A motion platform's seat leads leave the base through a swivel at its centre. This part holds the swivel above the base's cover. Datum: the cover's top face and the swivel's axis.

- Swivel: a thin bearing, 80 × 100 × 10 mm. Its outer ring stays still and its inner ring must turn freely.
- A cable tube, 77 mm across at its widest, hangs in the bearing and ends 76 mm below the bearing's top face. The base's floor plate lies 38 mm below the datum, and leads on it need 8 mm under the tube.
- The cover has a 100 mm hole, and 5.5 mm screw holes at radius 76 mm, at 30°, 150°, 210° and 330°, reached from below.
- Load: about 50 N sideways from the cable chain. Indoors, 30 a year.

The tube sets the height. It hangs 76 mm below the bearing's top, and the floor is 38 mm down with 8 mm to keep free, so the bearing's top must stand at least 46 mm above the cover. I make it 47 mm.

The part is turned from both sides of a slice of thick 6061-T6 tube. The bearing is bonded into a seat of 100.04 mm, on a lip bored to 96 mm. The lip carries only the outer ring and leaves the inner one free.

Below the lip the bore opens to 132 mm for 28 mm of height, which takes out about 0.49 kg that would carry nothing. The wall at the foot is still 23 mm thick, enough for four M5 threads, 11 mm deep, tapped from below so that no screw shows. Outside, it tapers from 178 to 146 mm.

The part in FreeCAD (millimetres):

```python
"""Snorkel cone."""

import math
import FreeCAD as App
import Part
from FreeCAD import Vector

SLIP = 0.04  # pilots and bonded seats
LEAD_IN = 0.5
PITCH = {3: 0.5, 4: 0.7, 5: 0.8, 6: 1, 8: 1.25, 10: 1.5}
CONE_D, CONE_TOP_D, CONE_H, CONE_RING_D, CONE_RING_H, CONE_EDGE = 178, 146, 44, 112, 3, 3
SWIVEL, CONE_LIP, CONE_ROOM, CONE_SCREW_R, CONE_THREAD = (80, 100, 10), 96, (132, 28), 76, 11  # 61816 bearing
SWIVEL_SEAT = SWIVEL[1] + SLIP


def sin(a):
    return math.sin(math.radians(a))


def cos(a):
    return math.cos(math.radians(a))


def tan(a):
    return math.tan(math.radians(a))


def polar(r, angles):
    return [(r * cos(a), r * sin(a)) for a in angles]


def broken(profile):
    """A half section of (r, z) and (r, z, chamfer), with its chamfers worked in."""
    out = []
    for k, p in enumerate(profile):
        if len(p) == 2:
            out.append(p)
            continue
        for q in (profile[k - 1], profile[(k + 1) % len(profile)]):
            share = p[2] / math.dist(p[:2], q[:2])
            out.append((p[0] + (q[0] - p[0]) * share, p[1] + (q[1] - p[1]) * share))
    return out


def half_section(profile):
    points = [Vector(r, 0, z) for r, z in broken(profile)]
    return Part.Face(Part.makePolygon(points + points[:1]))


def tapped(d, depth, pitch=None):
    """A blind tapped hole into +z: thread to depth, the tap drill three pitches further."""
    pitch = pitch or PITCH[d]
    core, floor = (d - pitch) / 2, depth + 3 * pitch
    thread = Part.makeCylinder(d / 2, depth + 1, Vector(0, 0, -1))
    drill = Part.makeCylinder(core, floor - depth, Vector(0, 0, depth))
    tip = Part.makeCone(core, 0, core * tan(20), Vector(0, 0, floor))
    return thread.multiFuse([drill, tip]).removeSplitter()


CONE_SCREWS = polar(CONE_SCREW_R, (30, 150, 210, 330))
CONE_PROFILE = [
    (SWIVEL_SEAT / 2, CONE_H + CONE_RING_H, LEAD_IN), (CONE_RING_D / 2, CONE_H + CONE_RING_H, 1), (CONE_RING_D / 2, CONE_H), (CONE_TOP_D / 2, CONE_H, CONE_EDGE / 2),
    (CONE_D / 2, 1), (CONE_D / 2, 0), (CONE_ROOM[0] / 2, 0, LEAD_IN), (CONE_ROOM[0] / 2, CONE_ROOM[1]), (CONE_LIP / 2, CONE_ROOM[1], LEAD_IN),
    (CONE_LIP / 2, CONE_H + CONE_RING_H - SWIVEL[2]), (SWIVEL_SEAT / 2, CONE_H + CONE_RING_H - SWIVEL[2])]

cone = half_section(CONE_PROFILE).revolve(Vector(0, 0, 0), Vector(0, 0, 1), 360)
hole = tapped(5, CONE_THREAD)
for x, y in CONE_SCREWS:
    cone = cone.cut(hole.translated(Vector(x, y, 0)))

result = cone
Part.show(result)
```
